This stem joins an air actuator to the disc of a DN100 water valve. It goes in from above and comes out the same way when the seat is changed. Heights are from the pipe's centre:

- Bushes: 14 mm bore from −91 to −61; 18 mm bore from 62.5 to 140.5 and from 143.5 to 163.5.
- An O-ring between the upper bushes, 17 mm inside when fitted.
- Disc: 18 mm bore from 50.4 down to −5, then a square hole of 14.04 mm, 17.9 over its corners, to −50.4.
- Actuator sleeve: 14 mm square hole from 170 to 190, parallel to the disc's.
- A fixed ring of 18.5 mm bore, underside at 165, must keep the stem in. Line pressure of 16 bar pushes it up with 0.4 kN.

A jammed disc means 283 Nm. The shut disc also loads the stem sideways with 13.7 kN. Surroundings are wet. We build 3,000 valves a year.

Torque through a 14 mm square sets the material. At 13.95 mm across flats, 283,000 / (0.208 × 13.95³) = 501 MPa in shear. 316 would yield at about 120, so the stem is 17-4PH in a high-strength aged condition, which also resists rust.

It is turned from bar, with milled flats and ground journals, 277 mm long. Diameters grow upward so that it slips through from above: a 13.9 mm foot, a square of 17.6 mm over the corners, then a 17.95 mm journal. The lower square is full for 41 mm, to spread the load on the disc's softer hole; the upper one is 17 mm long.

The O-ring has to ride over the square and onto the journal. Both begin at 16.6 mm across, inside the ring's 17 mm, and rise at about 16°, so no edge cuts the rubber.

A groove 17 mm across and 1.3 mm wide at 163.5 takes a clip that catches under the fixed ring. Its flanks are square so that the clip cannot ride out.

The model, in CadQuery:

```python
"""Stem. It slips down through the disc, and is drawn out again to change the seat."""

import cadquery as cq

NECK_H = 168
STEM_D, STEM_END, FOOT_D, SQUARE, SQUARE_L = 18, 90, 14, 14, 17
DISC_SQUARE, DISC_SQUARE_D = (-49, -5), 17.6  # foot, top and corners of the square that drives the disc
STEM_LEAD_R, STEM_LEAD_L = 8.3, 2.4  # lead-ins of 16 degrees on square and journal begin inside the fitted O-ring's bore
TOP_BUSH = (STEM_D, 22, 143.5, 20)
STEM_CLIP = (17, 1.3)
HALF_H = 66
PINION_FOOT = -62.5


def groove(radius, floor, z, width):
    return [(radius, z), (floor, z), (floor, z + width), (radius, z + width)]


CLIP_SEAT = sum(TOP_BUSH[2:])
STEM_R, STEM_SHOULDER = STEM_D / 2 - 0.025, NECK_H + HALF_H + PINION_FOOT - 1.5
STEM_TOP = STEM_SHOULDER + SQUARE_L
FOOT_R, STEM_STEP, STEM_AF = FOOT_D / 2 - 0.05, DISC_SQUARE[1] + 2, SQUARE - 0.05
STEM_FOOT = [(FOOT_R - 1, -STEM_END), (FOOT_R, 3 - STEM_END), (FOOT_R, DISC_SQUARE[0]), (STEM_LEAD_R, DISC_SQUARE[0] + 1.2), (DISC_SQUARE_D / 2, DISC_SQUARE[0] + 3)]
STEM_WAIST = [(DISC_SQUARE_D / 2, DISC_SQUARE[1]), (STEM_LEAD_R, STEM_STEP), (STEM_R, STEM_STEP + STEM_LEAD_L)]
STEM_GROOVE = (STEM_R, STEM_CLIP[0] / 2, CLIP_SEAT, STEM_CLIP[1])

stem = (
    cq.Workplane("XZ")
    .polyline([(0, -STEM_END), *STEM_FOOT, *STEM_WAIST, *groove(*STEM_GROOVE), (STEM_R, STEM_TOP - 1), (STEM_R - 1, STEM_TOP), (0, STEM_TOP)])
    .close()
    .revolve(360, (0, 0, 0), (0, 1, 0))
)
for foot, top in ((DISC_SQUARE[0], STEM_STEP), (STEM_SHOULDER, STEM_TOP)):
    stem = stem.cut(
        cq.Workplane("XY", origin=(0, 0, foot))
        .circle(STEM_D)
        .rect(STEM_AF, STEM_AF)
        .extrude(top - foot)
    )

result = stem
```
